A prosthetic finger needs a soft sleeve round its middle bar, where held objects rest against it. Measure from the bar's mid-length, on the line between its two hinge pins.

- **Bar:** 8.8 mm wide, palm face flat at 5.2 mm, back arched (radius 11 mm) to 7.25 mm. At mid-length it is cut in to 4.9 mm at the palm and 5.5 mm at the back, over 4.6 mm at the floor of the cut. Each side has a dimple 4.4 mm across and 0.8 mm deep.
- **Hinges:** pins 12 mm to either side, with round cheeks of 6.4 mm radius. Both knuckles fold 90° toward the palm and must not hit the sleeve. Folded, the base knuckle comes within 2.25 mm of mid-length at 7 mm to the palm side of the pins' line, and the tip knuckle within 4.6 mm.
- **Width:** 22 mm at most, for the next finger.

It goes on over the bar's end before the hinge is pinned. Expect sweat and washing. We make 100 a year and can't print soft plastic.

The sleeve has to stretch over the bar's full section and then lock in its cut, which asks for an elastic material: TPU, injected in a printed mould of two plates. The outside is barrelled, 18 mm across at mid-length, so the mould parts there and both halves draw freely. The wall is thinnest at both ends, over the two corners of the bar's back. The outside radius of 8.5 mm at the ends leaves 0.7 mm there; 7.9 mm would leave 0.13 mm, which is too thin to fill soundly and may tear.

The length is 10.2 mm. The cheeks leave 11.2 mm between them, so 0.5 mm stays free at each end. On the palm side the sleeve is cut back on a slope to a band 3.2 mm long, which lets both knuckles fold past. That side is flattened at 7 mm, leaving about 2 mm of material under the bar.

Inside, one rib fills the cut in the back, a shorter one sits in the palm's, and a stud sits in each dimple. They stop it sliding; the bar's flat sides stop it turning. The seat has 0.05 mm of play.

CAD program (build123d, mm):

```python
"""Bumper, the sleeve round the bar. The origin is on the base hinge's pin and z runs along the bar, so the brief's mid-length is at z = 12; the palm is toward +y."""

from build123d import *

MIDDLE_LENGTH = 24
TONGUE_WIDTH = 8.8
TONGUE_R = 5.2
BACK_HEIGHT = 7.25
LEAD_IN = 0.3
SOFT_PLAY = 0.05  # between a soft piece and its seat
BACK_ARCH = 11
WAIST_LENGTH = 5.6
WAIST_BACK, WAIST_PALM = 5.5, 4.9
WAIST_FLARE = 0.5
DIMPLE_R, DIMPLE_DEPTH = 2.2, 0.8
BUMPER_R = 9
BUMPER_LENGTH = 10.2
BUMPER_END_R = 8.5  # leaves a wall of 0.7 over the corners of the bar's back
BUMPER_PALM = 7
BUMPER_BAND, BUMPER_RELIEF = 3.2, (-1, 4.4)  # the palm side is cut back to this band, between these y, to pass both knuckles
WAIST_Z = MIDDLE_LENGTH / 2
FROM_BOTTOM = (Align.CENTER, Align.CENTER, Align.MIN)


def pointing(at, way):
    return Location(Plane(at, z_dir=way))


def outline(plane, *corners):
    with BuildSketch(plane) as sketch:
        with BuildLine():
            Polyline(*corners, close=True)
        make_face()
    return sketch.sketch


def middle_section(play=0):
    """Across the bar: flat sides and palm, an arched back."""
    with BuildSketch() as section:
        with Locations((0, BACK_ARCH - BACK_HEIGHT)):
            Circle(BACK_ARCH + play)
        with Locations((0, TONGUE_R + play)):
            Rectangle(TONGUE_WIDTH + 2 * play, 2 * BACK_ARCH, align=(Align.CENTER, Align.MAX), mode=Mode.INTERSECT)
    return section.sketch


def waist(play=0):
    """Cuts the notches in the back and the palm, and the dimples in both sides, that hold the bumper."""
    top, floor = WAIST_LENGTH / 2 - play, WAIST_LENGTH / 2 - WAIST_FLARE - play
    for inside, outside in ((-WAIST_BACK - play, -BACK_HEIGHT - 1), (WAIST_PALM + play, TONGUE_R + 1)):
        notch = outline(Plane.YZ, (inside, WAIST_Z - floor), (inside, WAIST_Z + floor), (outside, WAIST_Z + top), (outside, WAIST_Z - top))
        extrude(notch, TONGUE_WIDTH, both=True, mode=Mode.SUBTRACT)
    for side in (-1, 1):
        with Locations(pointing((side * (TONGUE_WIDTH / 2 + play), 0, WAIST_Z), (-side, 0, 0))):
            Cone(DIMPLE_R - play, DIMPLE_R - DIMPLE_DEPTH - play, DIMPLE_DEPTH, align=FROM_BOTTOM, mode=Mode.SUBTRACT)


def bumper_room():
    """The middle segment's waist, with a little play."""
    with BuildPart() as room:
        extrude(middle_section(SOFT_PLAY), MIDDLE_LENGTH)
        waist(SOFT_PLAY)
    return room.part


low, high = WAIST_Z - BUMPER_LENGTH / 2, WAIST_Z + BUMPER_LENGTH / 2
with BuildPart() as bumper:
    with BuildSketch(Plane.XZ):
        with BuildLine():
            ends = Polyline((BUMPER_END_R, low), (0, low), (0, high), (BUMPER_END_R, high))
            Bezier(ends @ 0, (BUMPER_R - LEAD_IN, low + LEAD_IN), (BUMPER_R, low + 2), (BUMPER_R, WAIST_Z))
            Bezier((BUMPER_R, WAIST_Z), (BUMPER_R, WAIST_Z + 2), (BUMPER_R - LEAD_IN, high - 1), ends @ 1)
        make_face()
    revolve(axis=Axis.Z)
    for way in (-1, 1):
        end, band = WAIST_Z + way * (BUMPER_LENGTH / 2 + LEAD_IN), WAIST_Z + way * BUMPER_BAND / 2
        relief = outline(Plane.YZ, (BUMPER_RELIEF[0], end), (BUMPER_RELIEF[1], band), (BUMPER_R, band - way * LEAD_IN), (BUMPER_R, end))
        extrude(relief, 2 * BUMPER_R, both=True, mode=Mode.SUBTRACT)
    split(bisect_by=Plane.XZ.offset(-BUMPER_PALM))
    add(bumper_room(), mode=Mode.SUBTRACT)

result = bumper.part
```
